Under the nose of a spraying drone, a scanning radar looks out all round its own axis. This part hangs it from a cross tube of the landing gear.

Requirements:
- Tube: 22 mm outside, level, not to be drilled. The part is slid on from one end and must be adjustable round the tube.
- Radar: a drum 100 mm across and 136 mm long, 0.65 kg. Its axis is parallel to the tube and 72 mm below it.
- The radar can be held by one end face only: four M4 threads, 8 mm deep, on a 60 mm circle, with its lead leaving from the middle.
- At least two thirds of the drum's length must stay uncovered.
- Pull-ups reach 4.1 g with the tank empty; landings shake it harder.
- Outdoors, with spray and washing.
- 1,000 a year.

The radar hangs by one end, so the part is a cup: a 4 mm floor for the four screws and a rim that stiffens the floor. The rim is 28 mm deep and leaves 108 of the drum's 136 mm free. In a pull-up the radar's weight, 0.65 × 9.81 × 4.1 = 26 N, acts 68 mm from the floor, which is only 1.8 N m.

A collar 32 mm long grips the tube. It is slit on top and closed by one M4 bolt, so the radar can be aimed and then clamped.

Glass-filled nylon is moulded in one piece, drawn along the tube. The neck between collar and cup is cored from both ends, leaving a 3 mm web in the middle, so it has no thick lump to sink. The collar's bore needs draft to leave the mould, so it is reamed to 22 mm afterwards to grip along its whole length. A 14 mm hole lets the lead out.

CAD program (CadQuery, mm):

```python
"""Drum cup."""

import math
import cadquery as cq

DRAFT = 1.5
CLEAR = {3: 3.4, 4: 4.5, 5: 5.5, 6: 6.6, 8: 9}
BRACE_D = 22
DRUM_D = 100
DRUM_DROP = 72
DRUM_PCD = 60
RIGHT = (-1, 0, 0)


def tan(degrees):
    return math.tan(math.radians(degrees))


def polar(radius, degrees):
    return radius * math.cos(math.radians(degrees)), radius * math.sin(math.radians(degrees))


def both_sides(half):
    """A profile that is symmetric about u = 0, from its half at u > 0."""
    return [*half, *((-u, v) for u, v in reversed(half))]


def inset(points, by):
    """The profile moved inward."""
    moved = []
    for a, b, c in zip(points[-1:] + points, points, points[1:] + points):
        back, on = math.dist(a, b), math.dist(b, c)
        m = ((a[1] - b[1]) / back, (b[0] - a[0]) / back)
        n = ((b[1] - c[1]) / on, (c[0] - b[0]) / on)
        k = by / (1 + m[0] * n[0] + m[1] * n[1])
        moved.append((b[0] + k * (m[0] + n[0]), b[1] + k * (m[1] + n[1])))
    return moved


def tapered(points, depth, draft):
    """A solid from x = 0 to depth that narrows on its way: its sides are planes, and its corners stay sharp."""
    near = [(0, y, z) for y, z in points]
    far = [(depth, y, z) for y, z in inset(points, depth * tan(draft))]
    sides = [[a, b, c, d] for a, b, c, d in zip(near, near[1:] + near, far[1:] + far, far)]
    faces = [cq.Face.makeFromWires(cq.Wire.makePolygon(ring, close=True)) for ring in [near, far, *sides]]
    return cq.Workplane(obj=cq.Solid.makeSolid(cq.Shell.makeShell(faces)))


def rod(d, at, length, draft):
    """A round boss or hole; with draft it narrows along its way."""
    return cq.Workplane(obj=cq.Solid.makeCone(d / 2, d / 2 - length * tan(draft), length, cq.Vector(*at), cq.Vector(*RIGHT)))


DRUM_SCREWS = [(y, z - DRUM_DROP) for y, z in (polar(DRUM_PCD / 2, a) for a in (0, 90, 180, 270))]
DRUM_CUP_L, DRUM_FLOOR, DRUM_BOLT, DRUM_TAB = 32, 4, (16, 21), 5.5

# Holds the scanning radar by one end, from a slit collar on the front brace.
centre, mouth = cq.Vector(DRUM_CUP_L, 0, -DRUM_DROP), DRUM_CUP_L

cup = (
    cq.Workplane(obj=cq.Solid.makeCone(54.5, 53.9, mouth, centre, cq.Vector(*RIGHT)))
    .faces("<X").edges().fillet(4)
)
collar = rod(30, (mouth, 0, 0), mouth, 1)
web = (
    cq.Workplane("ZY", origin=(mouth, 0, 0))
    .polyline([(-22, -14.6), (-4, -13.6), (-4, 13.6), (-22, 14.6)]).close()
    .extrude(mouth, taper=1)
)
tab = (
    cq.Workplane("ZY", origin=(mouth, 0, DRUM_BOLT[1] - 3))
    .placeSketch(cq.Sketch().rect(20, 2 * DRUM_TAB + 0.3).vertices().fillet(2))
    .extrude(mouth, taper=0.6)
)
body = cup.union(collar).union(web).union(tab)

# cored from both ends
neck = tapered(
    both_sides([(2, -18), (11.4, -19.3), (10.8, -9.6), (6, -13.4), (2, -14.5)]), mouth / 2 - 1.5, 1
)
body = body.cut(neck).cut(neck.mirror("YZ", (mouth / 2, 0, 0)))

seat = (
    cq.Workplane(obj=cq.Solid.makeCone(
        DRUM_D / 2 + 0.8, DRUM_D / 2 + 0.3, mouth - DRUM_FLOOR, centre, cq.Vector(*RIGHT)))
    .faces("<X").edges().fillet(2)
)
slit = (
    cq.Workplane("ZY", origin=(mouth, 0, DRUM_BOLT[1] - 3))
    .rect(26, 3.2)
    .extrude(mouth, taper=0.6)
)
body = body.cut(seat).cut(slit)

for d, (y, z) in [(14, (0, -DRUM_DROP)), *((4.8, yz) for yz in DRUM_SCREWS)]:
    body = body.cut(rod(d, (DRUM_FLOOR, y, z), DRUM_FLOOR, DRAFT))

brace_bore = cq.Workplane("YZ", origin=(-1, 0, 0)).circle(BRACE_D / 2).extrude(DRUM_CUP_L + 1)

# the clamp bolt's hole, with its drill point
r = CLEAR[4] / 2
bolt_hole = (
    cq.Workplane("XY", origin=(DRUM_BOLT[0], 0, DRUM_BOLT[1]))
    .polyline([(0, DRUM_TAB), (r, DRUM_TAB), (r, -DRUM_TAB), (0, -DRUM_TAB - r * tan(31))]).close()
    .revolve(360, (0, 0, 0), (0, 1, 0))
)

result = body.cut(brace_bore).cut(bolt_hole)
```
